A cable chain, 48 mm wide and 19.6 mm high, rolls out along the top of a robot's beam and needs a smooth bed that keeps it from wandering off. Lengthwise positions count from the beam's middle and crosswise ones from the chain's centre line. The beam's flat top reaches 41 mm to the rear and 73 mm to the front. Columns stand 320 mm left and right, and a cable opening in the beam ends at 212 mm left. The chain's fixed end is screwed down 197 mm left, with M3 screws 12 mm either side; at full travel the chain lies flat as far as the right column. The load is only the chain and its cables; 300 a year are built.

The bed has to fit between the cable opening and the right column, so it runs from 208 mm left to 318 mm right. It is laser-cut from 1.5 mm steel sheet, folded and painted, which needs no tooling.

Its edges stand 8 mm high. They catch a chain that wanders, and they stiffen the sheet over its 526 mm. The tray is 72 mm wide, which leaves 10.5 mm beside the chain. That room is used at the rear, where three M3 screws hold the tray 30 mm from the centre line; their heads miss the chain by about 3 mm.

These three holes lie close to the bend, and folding would pull them out of round, so all holes are drilled afterwards. The two screws of the chain's fixed end pass through the tray into the beam and clamp it as well.

CAD program (build123d, mm):

```python
"""Chain tray."""

from build123d import *

def grid(us, vs):
    return [(u, v) for u in us for v in vs]


def both(half, middle=0):
    return (middle - half, middle + half)


CLEAR = {3: 3.4, 4: 4.5, 5: 5.5, 6: 6.6, 8: 9}
SHEET = 1.5
BEND_R = 1.5
CHAIN_START = -180
CHAIN_SCREWS = grid([17], both(12))
TRAY_X, TRAY_W, TRAY_H, TRAY_SCREWS = (-208, 318), 72, 8, grid((-100, 100, 300), [30])
WAYS = {"X": (1, 0, 0), "Y": (0, 1, 0), "Z": (0, 0, 1)}
CUT = Mode.SUBTRACT


def across(axis, at=0):
    """The sketch plane square to an axis: (y, z) across X, (x, z) across Y, (x, y) across Z."""
    return {"X": Plane.YZ.offset(at), "Y": Plane.XZ.offset(-at), "Z": Plane.XY.offset(at)}[axis]


def bosses(axis, points, d, start, end, mode=Mode.ADD):
    with Locations(across(axis, (start + end) / 2)), Locations(*points):
        Cylinder(d / 2, abs(end - start), mode=mode)


def holes(axis, points, d, start, end):
    bosses(axis, points, d, start, end, CUT)


def wall_section(outside, thickness, radius):
    """A wall of one thickness, left of the line through the points, with that inside radius at each bend."""
    points = [Vector(*p) for p in outside]
    ways = [(b - a).normalized() for a, b in zip(points, points[1:])]
    lefts = [Vector(-w.Y, w.X) for w in ways]
    inside = [p + (a + b) * (thickness / (1 + a.dot(b))) for p, a, b in zip(points, [lefts[0], *lefts], [*lefts, lefts[-1]])]
    with BuildSketch() as section:
        Polygon(*points, *inside[::-1], align=None)
        for k in range(1, len(points) - 1):
            tight, wide = (inside[k], points[k]) if ways[k - 1].cross(ways[k]).Z > 0 else (points[k], inside[k])
            fillet(section.vertices().sort_by_distance(tight)[0], radius)
            fillet(section.vertices().sort_by_distance(wide)[0], radius + thickness)
    return section.sketch


def folded(axis, outside, start, end, thickness=SHEET, radius=BEND_R):
    extrude(across(axis, start) * wall_section(outside, thickness, radius), end - start, dir=WAYS[axis])


with BuildPart() as tray:
    folded("X", [(-TRAY_W / 2, TRAY_H), (-TRAY_W / 2, 0), (TRAY_W / 2, 0), (TRAY_W / 2, TRAY_H)], *TRAY_X)
    holes("Z", TRAY_SCREWS + [(CHAIN_START - u, v) for u, v in CHAIN_SCREWS], CLEAR[3], 0, SHEET)

result = tray.part
```
